- Closes the gear room of a micro servo, carries the upper bearings and mounts the servo on a panel.
- Datum: middle of the servo's base, x toward the lead, z up. The case below ends at z 14.6, 23.2 x 11.5 mm. Lips 0.6 high on its four sides, 21.3 x 9.6 over their outer faces, enter the cover and locate it.
- Panel face at z 14.6: opening 23.5 x 12, 2 mm screws at x ±13.8.
- Wheels: on each of two axes a 9.94 one with a 9.66 one above it, up to z 17.2 at x -0.15 and up to z 19.95 at x 5.85.
- Gear pin: 1.2 diameter, x -0.15, top z 22.6. The pinion on it ends at z 20.05 and may rise 0.15.
- Output bush: 4.85 outside, x 5.85, z 21.5 to 23.0, pulled upward by the horn. The shaft through it is 3.98.
- A 1.8 pin head circles at radius 3.25, z 19.95 to 21.3. It must stop at ±95 degrees from +x, with 62 N.
- Four 1 mm thread-forming screws at x ±10.4, y ±4.75 end near z 18.7.
- The horn sweeps above z 24.6.
- 300,000 a year.

The cover has to be housing, bracket and bearing carrier at once, which a PA6 moulding does in one shot. It parts at z 14.6, and all its inner shapes open downward.

Walls are 0.9 mm, 0.7 in the tower, and eased to about 0.6 beside the wheels, because an 11.5 mm case leaves no more. A two-lobed tower rises only over the two gear axes. The bush enters a 4.8 seat from below, closed all round, and meets a shoulder where the hole narrows to 4.15; that shoulder takes the horn's pull. The gear pin's seat runs up to z 23.0, only 0.3 below the tower's top, so a small knob covers it.

Two ribs stop the pin head. Each has a cup 0.6 deep, which spreads 62 N over about 1.7 x 1.1 mm, or 33 MPa, with 1.1 mm of rib behind it.

The tabs are 1.4 thick with 2.1 holes and blended roots. Corner posts with 0.8 pilots give the screws about 3.5 mm of thread.

The model, in FreeCAD:

```python
"""Top cover."""

import math
import FreeCAD as App
import Part
from FreeCAD import Vector

CASE_L, CASE_W, CORNER_R, EDGE_R, BLEND_R = 23.2, 11.5, 0.9, 0.3, 0.25
UPPER_SEAM = 14.6
DECK_TOP = 20.0
TOWER_TOP = 23.3
DRAFT = 0.5
WALL, TOWER_WALL, LEAD_IN, INSIDE_R = 0.9, 0.7, 0.3, 0.25
FIT, PLAY = 0.05, 0.2  # a side on what locates, and between what must not touch
TAB_SPAN, TAB_T, TAB_R, TAB_HOLE, TAB_PITCH = 32.0, 1.4, 1.8, 2.1, 27.6
TOWER_D, LOBE_D = 11.3, 6.4
COLLAR_D, COLLAR_TOP_D, COLLAR_H, COLLAR_BORE = 5.5, 4.6, 0.6, 4.15
KNOB_D, KNOB_H, KNOB_DRAFT = 1.9, 1.2, 6
LABEL_X, LABEL_L, LABEL_W, LABEL_DEPTH = -7.8, 5.6, 9.4, 0.1
DIMPLE_D, DIMPLE_DEPTH, PIP_D = 1.3, 0.15, 0.6
SEAT_D, BOSS_D = 6.8, 2.8  # ring round the bush, and bosses of the gear pin
STOP_RIB_T, STOP_CUP = 1.1, 0.6  # what stands behind the stop pin, and the depth of its cup
WHEEL_ROOM_D, WHEEL_ROOM_TOP = 10.25, 18.2
WELL_Z, PAD_H = UPPER_SEAM - 0.25, 0.15  # in the case below: well of the first wheel, and the thrust pad in it
SCREW_X = 10.4
SCREW_Y = 4.75
SCREW_PILOT = 0.8
PILOT_TOP = 19.25
POST_R = 1.1
CORNERS = [(x, y) for x in (-SCREW_X, SCREW_X) for y in (-SCREW_Y, SCREW_Y)]
MODULE = 0.3
BACKLASH = 0.015
FAST_BACKLASH = 0.045  # the two fast stages, whose play hardly reaches the horn, have room for the moulded centres
PINION = (8, 0.5, 3.22, BACKLASH)
WHEEL = (32, -0.5, 9.94, FAST_BACKLASH)
CENTRES = MODULE * (PINION[0] + WHEEL[0]) / 2
OUTPUT_X = 5.85
PIN_X = OUTPUT_X - CENTRES
TRAVEL, OVERTRAVEL = 90, 5  # each way; the stops lie beyond the controller's range
THIN_T = 0.6
THICK_T = 1.0
RUN_PLAY = 0.02
MOUTH = 0.15
WHEEL_GAP = 0.25
GEAR1_Z = WELL_Z + PAD_H
GEAR2_Z = GEAR1_Z + THIN_T + WHEEL_GAP
GEAR3_Z = GEAR2_Z + THIN_T + WHEEL_GAP
OUTPUT_Z, OUTPUT_FACE = GEAR3_Z + THICK_T + WHEEL_GAP, 2.5
BOSS_Z = OUTPUT_Z + OUTPUT_FACE + WHEEL_GAP  # underside of the ribs and the boss in the tower
PIN_D = 1.2
PIN_TOP = 23.0
SHAFT_TOP = 27.1
STOP_R = 3.25
STOP_HEAD_D = 1.8
BUSH_D = 4.8
BUSH_Z = 21.5
BUSH_L = 1.5


def inset_at(height):
    """How far a drafted wall leans in over this height."""
    return height * math.tan(math.radians(DRAFT))


def edges_at(shape, z):
    """The edges whose centres lie at height z."""
    return [edge for edge in shape.Edges if abs(edge.CenterOfMass.z - z) < 0.01]


def rectangle(length, width, z):
    x, y = length / 2, width / 2
    return Part.makePolygon([Vector(-x, -y, z), Vector(x, -y, z), Vector(x, y, z), Vector(-x, y, z), Vector(-x, -y, z)])


def rounded_rectangle(length, width, radius, z):
    x, y = length / 2 - radius, width / 2 - radius
    centres = [(x, y), (-x, y), (-x, -y), (x, -y)]
    arcs = [Part.makeCircle(radius, Vector(cx, cy, z), Vector(0, 0, 1), 90 * i, 90 * i + 90) for i, (cx, cy) in enumerate(centres)]
    edges = []
    for i, arc in enumerate(arcs):
        following = arcs[(i + 1) % 4]
        edges += [arc, Part.makeLine(arc.Vertexes[-1].Point, following.Vertexes[0].Point)]
    return Part.Wire(edges)


def drafted_block(length, width, radius, height):
    """A rounded block that stands on the seam, with its draft."""
    inset = inset_at(height)
    bottom = rounded_rectangle(length, width, radius, UPPER_SEAM)
    top = rounded_rectangle(length - 2 * inset, width - 2 * inset, radius - inset, UPPER_SEAM + height)
    return Part.makeLoft([bottom, top], True, True)


def bore(diameter, depth, lead_in=LEAD_IN):
    """A hole from z = 0 upward, with a lead-in at its mouth."""
    r = diameter / 2
    profile = Part.makePolygon([
        Vector(0, 0, 0),
        Vector(r + lead_in / 2, 0, 0),
        Vector(r, 0, lead_in),
        Vector(r, 0, depth),
        Vector(0, 0, depth),
        Vector(0, 0, 0),
    ])
    return Part.Face(profile).revolve(Vector(0, 0, 0), Vector(0, 0, 1), 360)


def corner_blocks(radius, root, tip):
    """Drafted blocks from height root to tip that fill the case's corners; at the tip they have this radius about the screws."""
    blocks = []
    for x, y in CORNERS:
        side, out = math.copysign(1, y), x + math.copysign(2 * POST_R, x)
        outlines = []
        for z, r in ((tip, radius), (root, radius + inset_at(abs(tip - root)))):
            start, end = Vector(x, y + side * r, z), Vector(x, y - side * r, z)
            nose = Vector(x - math.copysign(r, x), y, z)
            far_end, far_start = Vector(out, y - side * r, z), Vector(out, y + side * r, z)
            outlines.append(Part.Wire([
                Part.Arc(start, nose, end).toShape(),
                Part.makeLine(end, far_end),
                Part.makeLine(far_end, far_start),
                Part.makeLine(far_start, start),
            ]))
        blocks.append(Part.makeLoft(outlines, True, True))
    return blocks


def tower_outline(z, inset):
    """The tower's two lobes, with rounded corners between them."""
    big, lobe, root = TOWER_D / 2 - inset, LOBE_D / 2 - inset, EDGE_R + inset
    y = lobe + root
    x = OUTPUT_X - math.sqrt((big + root) ** 2 - y ** 2)
    angle = math.atan2(y, OUTPUT_X - x)

    def on_circle(cx, cy, r, a):
        return Vector(cx + r * math.cos(a), cy + r * math.sin(a), z)

    middle = (math.pi / 2 + angle) / 2
    low_pin, low_root = Vector(PIN_X, -lobe, z), Vector(x, -lobe, z)
    high_pin, high_root = Vector(PIN_X, lobe, z), Vector(x, lobe, z)
    low_big = on_circle(OUTPUT_X, 0, big, angle - math.pi)
    high_big = on_circle(OUTPUT_X, 0, big, math.pi - angle)
    return Part.Wire([
        Part.makeLine(low_pin, low_root),
        Part.Arc(low_root, on_circle(x, -y, root, middle), low_big).toShape(),
        Part.Arc(low_big, Vector(OUTPUT_X + big, 0, z), high_big).toShape(),
        Part.Arc(high_big, on_circle(x, y, root, -middle), high_root).toShape(),
        Part.makeLine(high_root, high_pin),
        Part.Arc(high_pin, Vector(PIN_X - lobe, 0, z), low_pin).toShape(),
    ])


def tower_body(z, height, inset=0.0):
    """The two-lobed tower with its draft, or the room that far inside it."""
    tower = Part.makeLoft([tower_outline(z, inset), tower_outline(z + height, inset + inset_at(height))], True, True)
    return tower.makeFillet(EDGE_R, edges_at(tower, z + height))


def dimple():
    """A shallow ring round a pip, open toward +z."""
    profile = Part.makePolygon([
        Vector(PIP_D / 2 - 0.05, 0, 0),
        Vector(PIP_D / 2, 0, -DIMPLE_DEPTH),
        Vector(DIMPLE_D / 2 - 0.1, 0, -DIMPLE_DEPTH),
        Vector(DIMPLE_D / 2, 0, 0),
        Vector(PIP_D / 2 - 0.05, 0, 0),
    ])
    return Part.Face(profile).revolve(Vector(0, 0, 0), Vector(0, 0, 1), 360)


def inside_corners(room, mouth):
    """The room's outward edges, where the moulding's walls, posts and ribs meet; it is open at height mouth."""
    corners = []
    for edge in room.Edges:
        centre = edge.CenterOfMass
        # at SCREW_X the posts run smoothly into flat walls
        if centre.z > mouth + FIT and abs(abs(centre.x) - SCREW_X) > FIT:
            corners.append(edge)
    return corners


def top_cover_skin():
    tabs = drafted_block(TAB_SPAN, CASE_W, TAB_R, TAB_T)
    tabs = tabs.makeFillet(EDGE_R / 2, edges_at(tabs, UPPER_SEAM + TAB_T))
    body = drafted_block(CASE_L, CASE_W, CORNER_R, DECK_TOP - UPPER_SEAM)
    body = body.makeFillet(EDGE_R, edges_at(body, DECK_TOP))

    # blends at the roots of the tabs
    blends = body.fuse(Part.makeBox(TAB_SPAN, 2 * CASE_W, TAB_T, Vector(-TAB_SPAN / 2, -CASE_W, UPPER_SEAM))).removeSplitter()
    roots = [
        edge for edge in edges_at(blends, UPPER_SEAM + TAB_T)
        if abs(edge.CenterOfMass.x) < CASE_L / 2 and abs(edge.CenterOfMass.y) < CASE_W / 2
    ]
    blends = blends.makeFillet(BLEND_R, roots)
    length, width = CASE_L + 2 * CORNER_R, CASE_W - 2 * BLEND_R
    blends = blends.common(Part.makeBox(length, width, TAB_T + 2 * BLEND_R, Vector(-length / 2, -width / 2, UPPER_SEAM)))

    tower = tower_body(DECK_TOP - 2 * EDGE_R, TOWER_TOP - DECK_TOP + 2 * EDGE_R)
    # collar round the shaft
    collar = Part.makeCone(COLLAR_D / 2, COLLAR_TOP_D / 2, COLLAR_H, Vector(OUTPUT_X, 0, TOWER_TOP))
    collar = collar.makeFillet(EDGE_R, edges_at(collar, TOWER_TOP + COLLAR_H))
    # knob over the gear pin
    knob_top_r = KNOB_D / 2 - KNOB_H * math.tan(math.radians(KNOB_DRAFT))
    knob = Part.makeCone(KNOB_D / 2, knob_top_r, KNOB_H, Vector(PIN_X, 0, TOWER_TOP))
    knob = knob.makeFillet(EDGE_R / 2, edges_at(knob, TOWER_TOP + KNOB_H))
    tower = tower.fuse([collar, knob]).removeSplitter()
    knob_root = [
        edge for edge in edges_at(tower, TOWER_TOP)
        if edge.CenterOfMass.distanceToPoint(Vector(PIN_X, 0, TOWER_TOP)) < KNOB_D / 2 + FIT
    ]
    tower = tower.makeFillet(BLEND_R, knob_root)

    skin = body.fuse([tabs, blends]).removeSplitter()
    skin = skin.fuse(tower).removeSplitter()

    # label recess with its dimple
    label = Part.Face(rounded_rectangle(LABEL_L, LABEL_W, CORNER_R, DECK_TOP)).extrude(Vector(0, 0, -LABEL_DEPTH))
    skin = skin.cut(label.translated(Vector(LABEL_X, 0, 0)))
    return skin.cut(dimple().translated(Vector(LABEL_X, 0, DECK_TOP - LABEL_DEPTH)))


def make_top_cover():
    ceiling, roof = DECK_TOP - WALL, TOWER_TOP - WALL
    ends = {
        side: App.Placement(Vector(OUTPUT_X, 0, BOSS_Z), App.Rotation(Vector(0, 0, 1), side * (TRAVEL + OVERTRAVEL))).toMatrix()
        for side in (1, -1)
    }

    def behind_stop(side, length, width, height):
        """A block from the shaft's axis outward, behind the stop pin at this end of its travel."""
        near = STOP_HEAD_D / 2 - STOP_CUP
        block = Part.makeBox(length, width, height, Vector(0, near if side > 0 else -near - width, 0))
        return block.transformed(ends[side])

    # gear room with the screw posts
    length, width, inset = CASE_L - 2 * WALL, CASE_W - 2 * WALL, inset_at(ceiling - UPPER_SEAM)
    room = Part.makeLoft([
        rectangle(length, width, UPPER_SEAM),
        rectangle(length - 2 * inset, width - 2 * inset, ceiling),
    ], True, True)
    room = room.cut(corner_blocks(POST_R, ceiling, UPPER_SEAM))
    room = room.makeFillet(INSIDE_R, inside_corners(room, UPPER_SEAM))

    cover = top_cover_skin()
    cover = cover.cut(room)
    cover = cover.cut(tower_body(WHEEL_ROOM_TOP, roof - WHEEL_ROOM_TOP, TOWER_WALL))
    # the walls are eased beside the wheels
    for x in (PIN_X, OUTPUT_X):
        cover = cover.cut(Part.makeCone(WHEEL_ROOM_D / 2, WHEEL_ROOM_D / 2 - FIT, WHEEL_ROOM_TOP - UPPER_SEAM, Vector(x, 0, UPPER_SEAM)))

    # ring round the bush, two stop ribs, and the boss of the gear pin with its web
    height = roof - BOSS_Z
    ring = Part.makeCylinder(SEAT_D / 2, height, Vector(OUTPUT_X, 0, BOSS_Z))
    ribs = [behind_stop(side, TOWER_D / 2 - TOWER_WALL + FIT, STOP_RIB_T + STOP_CUP, height) for side in ends]
    boss = Part.makeCylinder(BOSS_D / 2, height, Vector(PIN_X, 0, BOSS_Z))
    web = Part.makeBox(OUTPUT_X - PIN_X - BUSH_D / 2, WALL, height, Vector(PIN_X, -WALL / 2, BOSS_Z))
    cover = cover.fuse(ring.fuse(ribs + [boss, web]).removeSplitter()).removeSplitter()

    # track of the stop pin, under the bush's ring, with a cup for its head in each rib
    height = BUSH_Z - BOSS_Z
    track = Part.makeCylinder(STOP_R + STOP_HEAD_D / 2 + PLAY, height, Vector(OUTPUT_X, 0, BOSS_Z))
    track = track.cut([behind_stop(side, TOWER_D, TOWER_D, height) for side in ends])
    cups = [Part.makeCylinder((STOP_HEAD_D + RUN_PLAY) / 2, height, Vector(STOP_R, 0, 0)).transformed(end) for end in ends.values()]
    bush_room = Part.makeCylinder((BUSH_D + PLAY) / 2, height, Vector(OUTPUT_X, 0, BOSS_Z))
    cover = cover.cut(track.fuse(cups + [bush_room]).removeSplitter())

    # seat of the bush, closed all round over its whole length, and bore of the collar
    cover = cover.cut(bore(BUSH_D, BUSH_L, MOUTH).translated(Vector(OUTPUT_X, 0, BUSH_Z)))
    cover = cover.cut(Part.makeCylinder(COLLAR_BORE / 2, SHAFT_TOP - BUSH_Z, Vector(OUTPUT_X, 0, BUSH_Z)))
    # seat of the gear pin
    cover = cover.cut(bore(PIN_D, PIN_TOP - BOSS_Z).translated(Vector(PIN_X, 0, BOSS_Z)))
    # pilot holes of the case screws
    cover = cover.cut([bore(SCREW_PILOT, PILOT_TOP - UPPER_SEAM).translated(Vector(x, y, UPPER_SEAM)) for x, y in CORNERS])
    # mounting holes
    return cover.cut([Part.makeCylinder(TAB_HOLE / 2, TAB_T, Vector(x, 0, UPPER_SEAM)) for x in (-TAB_PITCH / 2, TAB_PITCH / 2)])


result = make_top_cover()
Part.show(result)
```
